- The guide inside a toy crawler's sprung strut: a steel rod slides in it, and it sets how far the strut moves.
- All positions from the upper eye's centre, down the strut, at rest.
- Upper cap: socket 9.4 mm across at its floor, at 12 mm, and 9.6 mm at its mouth, at 21 mm; a permanent joint.
- Rod: 3 mm, with a head 5 mm across and 1.5 mm high whose underside is at 29.5 mm. It goes in from the top before the cap is fitted.
- Lower foot: its top face is at 51 mm.
- Coil spring round the outside, 10.4 mm inner diameter, from 21 mm down.
- Travel: 11 mm in and 7 mm out, ending on solid stops. Spring force up to 3.4 N; knocks at both ends.
- Dry and dusty, in plain view. 240,000 a year.

The travel fixes the two faces that matter. The foot stands at 51 mm and may rise 11, so the tube ends at 40 mm. The rod's head may drop 7 mm from 29.5, so an inner shoulder lies at 36.5 mm. Both stops are then part of one piece and need no clips.

It is moulded in red ABS, which glues well and needs no paint; its bond to the nylon cap is to be tested. The outside is 9.5 mm at the mouth of the cap's socket and 9.3 mm at its floor, which leaves 0.05 mm all round for the glue; the spring has 0.45 mm all round. Below the cap it tapers slightly for draft.

The bore is 5.2 mm at the shoulder and widens to 5.7 mm at the top, so a single core pin forms it and draws out where the rod goes in. The last 3.5 mm closes to 3.16 mm and guides the rod. At rest, head and guide support the rod over 12 mm. The wall stays near 2 mm along the bore.

CAD program (CadQuery, mm):

```python
"""Strut tube."""

from math import radians, tan
import cadquery as cq

DRAFT = 0.6
SPRING_TOP = 21
TUBE_D = 9.5
TUBE_START = 12
TUBE_END = 40
GUIDE_L = 3.5
ROD_D = 3
ROD_HEAD_D = 5


def slope(length, angle=DRAFT):
    return abs(length) * tan(radians(angle))


r, guide, bore = TUBE_D / 2, TUBE_END - GUIDE_L, ROD_HEAD_D / 2 + 0.1
tube = (
    cq.Workplane("XZ")
    .polyline([
        (bore + slope(guide - TUBE_START), TUBE_START),
        (r - 0.1, TUBE_START),
        (r, SPRING_TOP),
        (r - slope(TUBE_END - SPRING_TOP), TUBE_END - 0.6),
        (r - 0.8, TUBE_END),
        (ROD_D / 2 + 0.08, TUBE_END),
        (ROD_D / 2 + 0.08, guide),
        (bore, guide),
    ])
    .close()
    .revolve(360, (0, 0, 0), (0, 1, 0))
)

result = tube
```
